- Turns a robot wrist's tilt drive through 90°. One per robot, 600 a year.
- z = 0 at the point where the two gear axes cross; the forearm is toward +z.
- Mating gear: 18 teeth, module 2.5, same speed.
- Bearing 35 × 55 × 10 at z = 33 to 43, then a 17 mm long seal sleeve with a 35 mm bore.
- Input: a shaft with a 33-tooth spline, module 0.7, 24.5 mm over the tips, is plugged in from behind and reaches to z = 44.
- A 16 mm shaft comes in from the toothed end, turns at another speed, ends at z = 36 and needs support here. A 12 mm shaft, plugged into it, goes on through the input shaft. Bearing 16 × 22 × 12 and seal 16 × 22 × 3 are available.
- Peak 8.75 Nm, up to 3,310 rpm.
- Oil at the teeth; the spline's side must stay dry.

One straight 22 mm bore does three jobs. It holds the needle bearing and the seal for the inner shaft at the toothed end, and it is also the right core size for the splined socket at the other. The seal sits between them, so oil stops before the spline.

The teeth are 9 mm wide. At their mean radius of 19.3 mm the peak force is 453 N. They need hard flanks, so the steel is 16MnCr5: turned, teeth milled, socket shaped, case-hardened, then the journal and the needle bearing's seat ground.

A broach can't cut the socket: its teeth are 24.8 mm across and stop at z = 42, where the bore beyond is only 22 mm. So it is shaped. In a plain bore the cutter would strike a step 1.4 mm high at the end of each stroke, so it runs out into a groove 25.2 mm in diameter and 4 mm wide, at z = 38 to 42. The groove leaves 4.9 mm of wall under the bearing.

A 40 mm shoulder at z = 33 locates the bearing. Sleeve and bearing are held by a circlip at z = 60, where 4.1 mm of wall remains over the socket's teeth. The socket is 22 mm long with a funnel at its mouth, because the shaft is plugged in blind.

The model, in build123d:

```python
"""Pitch drive bevel."""

import math
from collections import namedtuple
from build123d import *

FOREARM = 1020
BEARING_FIT = 0.01
LEAD_IN = 0.5
BEARINGS = {"6004": (20, 42, 12), "6907": (35, 55, 10), "7006": (30, 55, 26), "6010": (50, 80, 16), "6816": (80, 100, 10), "6701": (12, 18, 4), "3202": (15, 35, 15.9)}
NEEDLE_WALL = 3
CIRCLIPS = {35: (33, 1.5, 1.6, 3.9, 5.6), 50: (47, 2, 2.15, 5.1, 6.9), 265: (261, 2, 2.15, 6, 6)}  # DIN 471, and a light one for 265: groove diameter, thickness, groove width, height of ring and lugs
Spline = namedtuple("Spline", "module teeth length")  # involute, 20 degrees
SPLINE_BACKLASH = 0.015
ENTRY = 1.2
Reducer = namedtuple("Reducer", "rear spigot flange flange_t nose front face carrier inside plate case_pcd case_n case_screw case_grip out_pcd out_screw out_step input dowel plug oil oil_angles")
SMALL = Reducer(-17, 118, 146, 15, 136, 34, 39, 100, -12, 14, 132, 16, 5, 15, 78, 6, 20, 48, 6, 8, 7.5, (90, 270))
ARM_FRONT = -450
EXTENSION = 200
ROOT_REAR = FOREARM + ARM_FRONT - EXTENSION
ROOT_SEAT = 21
FORK_FACE = ROOT_REAR - ROOT_SEAT - SMALL.face
PITCH_CROSS = 250
STEM_D = 16
BEVEL_MODULE = 2.5
BEVEL_TEETH = 18
BEVEL_FACE = 9
BEVEL_BACKLASH = 0.2
MIDDLE_SPLINE = Spline(0.7, 33, 22)
HEEL_BEARING = 33
RUN_OUT_D, RUN_OUT_W = 25.2, 4  # the groove where the socket's shaper cutter runs out


def polar(r, angle):
    return r * math.cos(math.radians(angle)), r * math.sin(math.radians(angle))


def figure(points, plane=Plane.XY, radius=0):
    """A polygon, with its corners rounded."""
    with BuildSketch() as sketch:
        Polygon(*points, align=None)
        if radius:
            fillet(sketch.vertices(), radius)
    face = sketch.face()
    return plane * (face if face.normal_at().Z > 0 else -face)


def steps(z, *lands):
    """A stepped contour (r, z) from z on: each land is (diameter, where it ends)."""
    points = []
    for d, end in lands:
        points += [(d / 2, z), (d / 2, end)]
        z = end
    return points


def contour(outside, inside=None, lead=LEAD_IN):
    """The half section of a turned piece, with a lead-in chamfer on every square outer corner."""
    points = [*outside, *(inside or [(0, outside[0][1]), (0, outside[-1][1])])[::-1]]
    points = [Vector(p) for p, q in zip(points, points[1:] + points[:1]) if math.dist(p, q) > 1e-6]
    section = []
    for before, p, after in zip(points[-1:] + points, points, points[1:] + points[:1]):
        a, b = p - before, after - p
        size = min(lead, a.length / 2.5, b.length / 2.5)
        if p.X and size > 0.25 and a.normalized().cross(b.normalized()).Z > 0.99:
            section += [p - a.normalized() * size, p + b.normalized() * size]
        else:
            section.append(p)
    return [(p.X, p.Y) for p in section]


def spun(section):
    """A half section revolved about z."""
    return Solid.revolve(figure(section, Plane.XZ), 360, Axis.Z)


def ring(bore, d, z0, z1):
    return spun([(bore / 2, z0), (d / 2, z0), (d / 2, z1), (bore / 2, z1)])


def clip_groove(d, z):
    return ring(CIRCLIPS[d][0], d + 2, z, z + CIRCLIPS[d][2])


def flank_angle(r, module, teeth, backlash):
    """Half the angle of an involute tooth gap at radius r."""
    involute = lambda a: math.tan(a) - a
    pressure, pitch_r = math.radians(20), module * teeth / 2
    return math.pi / (2 * teeth) + backlash / (2 * pitch_r) + involute(math.acos(min(pitch_r * math.cos(pressure) / r, 1))) - involute(pressure)


def spline_d(spline, modules=2):
    """Over the tips; with -2.5 modules at the roots, and with -1.6 the bore of its socket."""
    return round(spline.module * (spline.teeth + modules), 2)


def socket_outline(spline):
    """The section of a splined socket."""
    step, radii = 360 / spline.teeth, [spline_d(spline, modules) / 2 for modules in (-1.9, -0.8, 0.2, 1.2, 2.4)]
    half = {r: step / 2 - math.degrees(flank_angle(r, *spline[:2], -3 * SPLINE_BACKLASH / 2)) for r in radii}
    return [polar(r, k * step + s * half[r]) for k in range(spline.teeth) for s in (-1, 1) for r in radii[::-s]]


def socket(spline, z0, z1):
    return Solid.extrude(figure(socket_outline(spline), Plane.XY.offset(z0)), (0, 0, z1 - z0))


def mouth(bore, z, sense=1):
    """The funnel at the end of a socket's bore."""
    return [(bore / 2, z - sense * ENTRY), (bore / 2 + ENTRY, z)][::sense]


CONE = BEVEL_MODULE * BEVEL_TEETH / math.sqrt(2)
TOE = 1 - BEVEL_FACE / CONE
BEVEL_BACK = 25


def heel(height):
    """(r, z) on the back cone, so far above the pitch cone."""
    return (CONE + height) / math.sqrt(2), (CONE - height) / math.sqrt(2)


def bevel_gap(z):
    """Root, middle and tip of one flank of the gap on +x, in the plane at z."""
    points = []
    for height in (-1.2 * BEVEL_MODULE, 0, 1.3 * BEVEL_MODULE):
        angle = math.sqrt(2) * flank_angle(CONE + height, BEVEL_MODULE, 2 * CONE / BEVEL_MODULE, BEVEL_BACKLASH / 2)
        r, level = heel(height)
        points.append(polar(r * z / level, math.degrees(angle)))
    return points


def bevel_contours(lands, bore):
    tip, root = heel(BEVEL_MODULE), heel(-1.2 * BEVEL_MODULE)
    toe_tip, toe_root = [(r * TOE, z * TOE) for r, z in (tip, root)]
    head = [(toe_tip[0] + 0.3, toe_tip[1] + 0.3), (tip[0] - 0.4, tip[1] - 0.3), (tip[0] - 0.4, tip[1] + 0.4), (CONE * math.sqrt(2) - BEVEL_BACK, BEVEL_BACK)]
    dish = [(toe_tip[0] - 0.3, toe_tip[1] + 0.3), toe_root, (bore / 2, toe_root[1]), (bore / 2, lands[-1][1])]
    return head + steps(BEVEL_BACK, *lands), dish


def bevel(contours, cuts):
    with BuildPart(mode=Mode.PRIVATE) as gap:
        for z in (13, BEVEL_BACK + 0.5):
            with BuildSketch(Plane.XY.offset(z)):
                with BuildLine():
                    arcs = [ThreePointArc(*((x, s * y) for x, y in bevel_gap(z))) for s in (1, -1)]
                    Line(arcs[0] @ 0, arcs[1] @ 0)
                    Line(arcs[0] @ 1, arcs[1] @ 1)
                make_face()
        loft(ruled=True)
    with BuildPart() as part:
        add(spun(contour(*contours)))
        with PolarLocations(0, BEVEL_TEETH):
            add(gap.part, mode=Mode.SUBTRACT)
        add(cuts, mode=Mode.SUBTRACT)
    return part.part


JOURNAL_D, SHOULDER_D = BEARINGS["6907"][0], 40
HEEL_END = FORK_FACE - PITCH_CROSS


def pitch_drive_bevel_contours():
    """The 16 mm shaft's needle bearing and seal lie in its toe, and the input shaft plugs into its heel."""
    bore, end = STEM_D + 2 * NEEDLE_WALL, HEEL_END + 4
    outside, inside = bevel_contours([(SHOULDER_D, HEEL_BEARING), (JOURNAL_D + BEARING_FIT, end)], bore)
    return outside, [*inside[:-1], *mouth(bore, end)]


end = HEEL_END + 4

socket_end = end - MIDDLE_SPLINE.length
run_out = ring(STEM_D, RUN_OUT_D, socket_end - RUN_OUT_W, socket_end)

# The cutter passes 1 mm into the groove
result = bevel(pitch_drive_bevel_contours(), [clip_groove(JOURNAL_D, HEEL_END), run_out, socket(MIDDLE_SPLINE, socket_end - 1, end + 1)])
```
